A robot's whole cable bundle rises through the middle of its base reducer, whose input shaft spins round it at up to 4400 rpm. Design the guard between them.

- Bundle: 14.5 mm across, greased leads and air tubes, twisting as the shoulder turns ±170° on the fixed base.
- Datum: the reducer's upper output face, which turns with the shoulder. Below it the spinning bore is 29 mm. It ends, with its pulley, 61.5 mm down.
- The output face has a 35.6 mm hole. The spinning shaft stops 0.5 mm below the face.
- Above the face, the shoulder has a round recess of 52 mm, whose floor is 2 mm up.
- The guard must turn with the shoulder and must not be able to drop or rise.
- 400 a year.

I turn it from acetal rod: it is slippery against the leads, it insulates, and a lathe makes it in one piece at this number.

The tube is 27 mm outside, which leaves 1 mm all round to the spinning bore, and 23 mm inside. The 2 mm wall is stiff enough for a bundle that only leans on it, and the bundle keeps 8.5 mm of slack to twist in. It reaches 69 mm down, 7.5 mm past the pulley, so the leads can't touch a turning edge as they swing out.

A flange of 51.85 mm at the top is shut in between reducer and shoulder when they are bolted together, so it needs no screws. It is 1.95 mm thick in a 2 mm space: it can't lift, and it doesn't hold the bolted joint open. Both mouths have 0.7 mm chamfers for the leads.

The model, in build123d:

```python
"""J1 cable tube."""

from collections import namedtuple
from functools import cache
from build123d import *

Hollow = namedtuple("Hollow", "size ratio flange thick circle screws screw body depth reach spline_circle spline_screws bore shaft hub hub_circle hub_end")
HOLLOW_25 = Hollow(25, 80, 110, 24, 102, 12, 4, 90, 2.5, 34.5, 77, 16, 29, 35, 42, 35.5, 52)
HOLLOW_17 = Hollow(17, 80, 84, 7, 74, 12, 3, 64, 28.5, 20, 54, 16, 19, 24, 32, 25.5, -35.5)
TUBE_SEAT, TUBE_FLANGE = {"J1": 52, "J4": 46}, 2


def turned(profile, plane=Plane.XY):
    """A solid of revolution from (radius, height) corners."""
    return plane * Solid.revolve(Face(Wire.make_polygon([(r, 0, h) for r, h in profile])), 360, Axis.Z)


Round = namedtuple("Round", "outside inside edge groove", defaults=((), 0.3, None))


def contour(steps, edge, inward=False):
    """The corners (radius, z) of a stepped face, its outer edges chamfered."""
    way, points = -1 if inward else 1, []
    for k, (diameter, z0, z1) in enumerate(steps):
        r = diameter / 2
        for z, into, other in ((z0, 1, steps[k - 1] if k else None), (z1, -1, steps[k + 1] if k + 1 < len(steps) else None)):
            rise = way * (r - other[0] / 2) if other else 1e3
            size = min(edge, rise / 2.5, (z1 - z0) / 2.5)
            points += [(r - way * size, z), (r, z + into * size)][::into] if size > 0.15 else [(r, z)]
    return points


def turn_up(shape):
    """Revolves a turned piece in the part that is being built."""
    inside = contour(shape.inside, shape.edge, True) if shape.inside else [(0, shape.outside[0][1]), (0, shape.outside[-1][2])]
    add(turned(contour(shape.outside, shape.edge) + inside[::-1]))
    if shape.groove:
        diameter, z0, z1 = shape.groove
        add(turned([(diameter / 2, z0), (diameter, z0), (diameter, z1), (diameter / 2, z1)]), mode=Mode.SUBTRACT)


CABLE_TUBES = {"J1": Round([(HOLLOW_25.bore - 2, -69, 0), (TUBE_SEAT["J1"] - 0.15, 0, TUBE_FLANGE - 0.05)], [(23, -69, TUBE_FLANGE - 0.05)], 0.7),
               "J4": Round([(HOLLOW_17.bore - 1.5, -70, 0), (TUBE_SEAT["J4"] - 0.15, 0, TUBE_FLANGE - 0.05)], [(15, -70, TUBE_FLANGE - 0.05)], 0.5)}


@cache
def make_cable_tube(joint):
    with BuildPart() as part:
        turn_up(CABLE_TUBES[joint])
    return part.part


result = make_cable_tube('J1')
```
